A delivery robot's battery rides on a slide-out tray and must stay put when the robot bumps over door sills. Design the piece that holds it down.
- Battery: 140 wide, 190 long, 95 mm high, 4 kg. It rests on foam, 3 mm above the tray.
- Another foam pad, 56 × 120 × 4 mm, lies on top and should be squeezed to 3 mm.
- The tray is 238 mm long and has four M4 studs, at 18 mm each side of its middle line and 111 mm before and behind its centre.
- Two plugs, 16 mm wide, leave the battery's rear end 40 mm each side of the middle line. They must stay free.
- Net upward load over a sill: 80 N.
- The battery is changed with hand tools. Indoors, 300 a year.

One strap over the length of the pack reaches all four studs and leaves the sides free. It is 60 mm wide, so its edges lie 2 mm inside the plugs.

The height does the clamping. The underside of the top is 3 + 95 + 3 = 101 mm above the tray, so when the nuts pull the feet flat on the tray, the pad is squeezed by its 1 mm and no one has to judge a torque. The legs stand 1 mm clear of the battery's ends and stop it sliding.

Laser-cut 1.5 mm DC01 with four bends is enough. With 80 N spread over the pad's 120 mm, the top sees about 2,670 N mm on a section of 60 × 1.5²/6 = 22.5 mm³, or 119 MPa, even if the corners gave no help. That is under the steel's yield of 140 MPa or more. The feet have 4.5 mm holes for the M4 studs. Powder coat keeps off rust.

The part in FreeCAD (millimetres):

```python
"""Battery strap."""

import FreeCAD as App
import Part
from FreeCAD import Vector

CLEAR = {2: 2.4, 3: 3.4, 4: 4.5, 6: 6.6, 10: 10.5, 20: 20.5}  # clearance hole of each thread
BEND_R = {1.5: 1.5, 2: 2, 3: 4}  # inside radius for each sheet thickness


def four(x, y, at=(0, 0)):
    return [(at[0] + s * x, at[1] + t * y) for t in (-1, 1) for s in (-1, 1)]


BATTERY = (140, 190, 95)
TRAY_L = 238
PAD_SQUEEZED = 3
STRAP_T = 1.5
STRAP_W = 60
STRAP_STUDS = four(18, 111)


def round_corners(shape, corners, radius):
    """Fillet the edges along X whose middles are at the (y, z) corners."""
    middles = [Vector(0, y, z) for y, z in corners]
    edges = [e for e in shape.Edges
             if any(e.CenterOfMass.distanceToPoint(m) < 1e-4 for m in middles)]
    return shape.makeFillet(radius, edges)


y, mid = BATTERY[1] / 2 + 1 + STRAP_T / 2, STRAP_T / 2
top = 2 * PAD_SQUEEZED + BATTERY[2] + mid
y_in, y_out = y - STRAP_T / 2, y + STRAP_T / 2
top_in, top_out = top - STRAP_T / 2, top + STRAP_T / 2

section = [
    (-TRAY_L / 2, 0), (-y_in, 0), (-y_in, top_in), (y_in, top_in), (y_in, 0), (TRAY_L / 2, 0),
    (TRAY_L / 2, STRAP_T), (y_out, STRAP_T), (y_out, top_out),
    (-y_out, top_out), (-y_out, STRAP_T), (-TRAY_L / 2, STRAP_T),
]
points = [Vector(-STRAP_W / 2, py, pz) for py, pz in section]
strap = Part.Face(Part.makePolygon(points + points[:1])).extrude(Vector(STRAP_W, 0, 0))

# Outside and inside of the four bends
outside = [(-y_in, 0), (y_in, 0), (-y_out, top_out), (y_out, top_out)]
inside = [(-y_out, STRAP_T), (y_out, STRAP_T), (-y_in, top_in), (y_in, top_in)]
strap = round_corners(strap, outside, BEND_R[STRAP_T] + STRAP_T)
strap = round_corners(strap, inside, BEND_R[STRAP_T])

for sx, sy in STRAP_STUDS:
    strap = strap.cut(Part.makeCylinder(CLEAR[4] / 2, STRAP_T, Vector(sx, sy, 0)))

result = strap
Part.show(result)
```
